Lift rotors on two booms twist the centre wing of a survey drone. At four stations a pair of identical ribs, glued face to face, passes that twist between the spars and a box tube. Design one rib of the pair.

Datum: the leading edge, on the chord plane; distances aft, then up.

- Main spar: round, 58 mm, at 150 / +10
- Rear spar: round, 28 mm, at 425 / +10
- Box tube: 120 wide × 60 high, corner radius 4, centred at 272 / +12
- Wing section: chord 670, greatest depth 83; the rear half is flat, closing at 8° above and 4° below; skins 0.5 thick are glued to the rib's edge
- Twist: up to 950 N m for each pair, with full thrust at one end of a boom and none at the other; so 475 N m for each rib
- Skin temperature up to 70 °C
- As light as the load allows
- 320 needed a year

The twist enters through the glue round the box tube, and I took the thickness from that joint; the wood beside the tube needs a metal plate as well, as shown below. With 9 mm plywood the glue sees 475 N m / (2 × 7,200 mm² × 9 mm) = 3.7 MPa. At 6 mm it would be 5.5 MPa, more than I want in a warm wing.

Plywood glues well to carbon and to the skins, and a laser cuts outline and openings in one pass. It leaves char, which holds glue badly, so the edges are sanded to clean wood before bonding. The tube's opening has 0.1 mm all round for glue, and the round holes are 0.2 mm over the spars.

The outline lies 0.6 mm inside the wing's surface, for skin and glue. It stops where the section is 4 mm deep, about 19 mm short of the trailing edge, since a sharper tail would break. The box tube leaves only about 6 mm of wood at its rear corners, so I cut nothing else near it. Alone, that wood would be too weak. The rear spar pushes with 475 N m / 0.275 m = 1.73 kN, 93 mm behind the tube, which makes 161 N m; the strips above and below the tube, 66 mm apart, would then see 2.4 kN / (6 × 9 mm²) = 45 MPa, and birch plywood may crush from about 28 MPa. So each rib has a 2 mm plate of aluminium 6061-T6 glued on its free face, with the rib's outline and tube opening, from 190 to 400 mm behind the leading edge. I ask for the plate as a piece of its own, in this size; the program below builds the wooden rib, which has no other opening there. Aluminium is over seven times as stiff as the plywood, so the plate counts as 15 mm of wood, and the wood sees 2.4 kN / (6 × 24 mm²) = 17 MPa. The plate adds 45 g to each rib. It is abraded and degreased before bonding, and the glue round the tube keeps it off the carbon. A pair has one plate on each outer face, so the ribs themselves are all cut alike. I ask the designers of the foam cores and of the plywood plate for the wing's plugs, which stand against some of these faces, to end them 2 mm shorter there. Two slots, ahead of the main spar and behind the rear one, take out weight. Varnish keeps out damp.

The part in build123d (millimetres):

```python
"""Torque rib. Ties both spars to the torsion tube.
x runs aft and y up, from a point on the chord plane 260 behind the leading edge."""

import math
from build123d import *

BOND = 0.1  # bond line between a shell and what is glued into it
SLIP = 0.2  # play of a tube or tab in a cut hole
FRAME_PLY = 9
BOOM_X = 1117
BOOM_Z = 678
BOOM_HALF = 55
WING_Z, WING_LE, ROOT_CHORD, TIP_CHORD, SKIN, ROOT_GAP = 668, -260, 670, 425, 0.5, 0.3
ROOT_X = BOOM_X + BOOM_HALF + ROOT_GAP
TIP_X = 3200
UPPER, LOWER, EDGE = 8, 4, SKIN + BOND  # angles of the flat rear faces; half the thickness of a trailing edge
SWEEP = math.degrees(math.atan((ROOT_CHORD - TIP_CHORD) / (TIP_X - ROOT_X)))
SPAR_Y, REAR_SPAR_Y, SPAR_Z = -110, 165, BOOM_Z - WING_Z  # centres of the two spars: aft of the origin, and their common height
SPAR = (58, 50.2)
REAR_SPAR = (28, 25.2)
TORSION_TUBE = (120, 60, 1.5, 4)
TORSION_AT = (12, 12)


def cos(degrees):
    return math.cos(math.radians(degrees))


def tan(degrees):
    return math.tan(math.radians(degrees))


def spline(points):
    return Edge.make_spline([Vector(p) for p in points], parameters=[float(k) for k in range(len(points))])


def lines(*points):
    return [Edge.make_line(a, b) for a, b in zip(points, points[1:])]


def foil(chord, slope, flat, wall=0, count=16):
    """One side of an aerofoil, wall inside the skin: (y, height) from the nose to where its flat rear face begins."""
    run, high = chord - flat, EDGE + flat * slope
    back = 0.38 * min(run, flat)
    guides = [Vector(p) for p in ((0, 0), (0, 0.42 * high + 0.08 * back), (0.22 * run, 1.1 * high), (run - back, high + back * slope), (run, high))]
    points = []
    for k in range(count + 1):
        t, level = k / count, guides
        while len(level) > 2:
            level = [a + (b - a) * t for a, b in zip(level, level[1:])]
        way = level[1] - level[0]
        p = level[0] + way * t + Vector(way.Y, -way.X).normalized() * wall
        points.append((p.X, p.Y))
    return points


def flat_height(chord, slope, y, wall=0):
    return EDGE + (chord - y) * slope - wall * math.hypot(1, slope)


def full_section(plane, chord, slopes, flat, wall=0, cut=None):
    """Both sides; a rib ends at cut, or where it has become 4 thick."""
    cut = cut or (chord - (2 * (wall - EDGE) + 4) / sum(slopes) if wall else chord)
    top, bottom = ([plane.from_local_coords((y, side * h)) for y, h in (*foil(chord, slope, flat, wall), (cut, flat_height(chord, slope, cut, wall)))] for side, slope in zip((1, -1), slopes))
    return Wire([spline(top[:-1]), *lines(top[-2], top[-1], bottom[-1], bottom[-2]), spline(bottom[-2::-1])])


def rib_outline(nose, chord, slopes, flat, cut=None, rim=0, skin=SKIN):
    """The section inside skin and glue; a rim would draw it further in."""
    return Face(full_section(Plane(origin=(nose, 0, 0)), chord, slopes, flat, skin + BOND + rim, cut and cut - nose - rim))


def wing_chord(x):
    return ROOT_CHORD - max(x - ROOT_X, 0) * tan(SWEEP)


def wing_slopes(x):
    return [tan(angle) * (cos(SWEEP) if x > BOOM_X else 1) for angle in (UPPER, LOWER)]


def cut_circles(places, d):
    """Round holes, as faces to cut from a sketch."""
    return [Face(Wire.make_circle(d / 2)).moved(Pos(*p)) for p in places]


def cut_window(x0, x1, y0, y1, r=0):
    face = Face(Wire.make_polygon([(x0, y0), (x1, y0), (x1, y1), (x0, y1)]))
    return face.fillet_2d(r, face.vertices()) if r else face


def make_plate(outline, cuts, thick):
    with BuildPart() as plate:
        with BuildSketch():
            add(outline)
            for cut in cuts:
                add(cut, mode=Mode.SUBTRACT)
        extrude(amount=thick, dir=(0, 0, 1))
    return plate.part


def slot_between(y0, y1, z, high):
    return cut_window(y0, y1, z - high / 2, z + high / 2, high / 2 - 1)


def torsion_section(more):
    """The outside of the torsion tube, grown by this much."""
    (wide, high, _, r), (y, z) = TORSION_TUBE, TORSION_AT
    return cut_window(y - wide / 2 - more, y + wide / 2 + more, z - high / 2 - more, z + high / 2 + more, r + more)


x = 0
spars = (SPAR[0], REAR_SPAR[0])
cuts = [slot_between(-232, -160, 10, 34), torsion_section(BOND), slot_between(200, 262, 7, 20)]
thick = FRAME_PLY

holes = [hole for y, d in zip((SPAR_Y, REAR_SPAR_Y), spars) for hole in cut_circles([(y, SPAR_Z)], d + SLIP)]

# From 190 to 400 behind the leading edge only the tube's opening is cut: an aluminium plate, a piece of its own, is glued on the free face there
result = make_plate(rib_outline(WING_LE, wing_chord(x), wing_slopes(x), wing_chord(x) / 2), holes + cuts, thick)
```
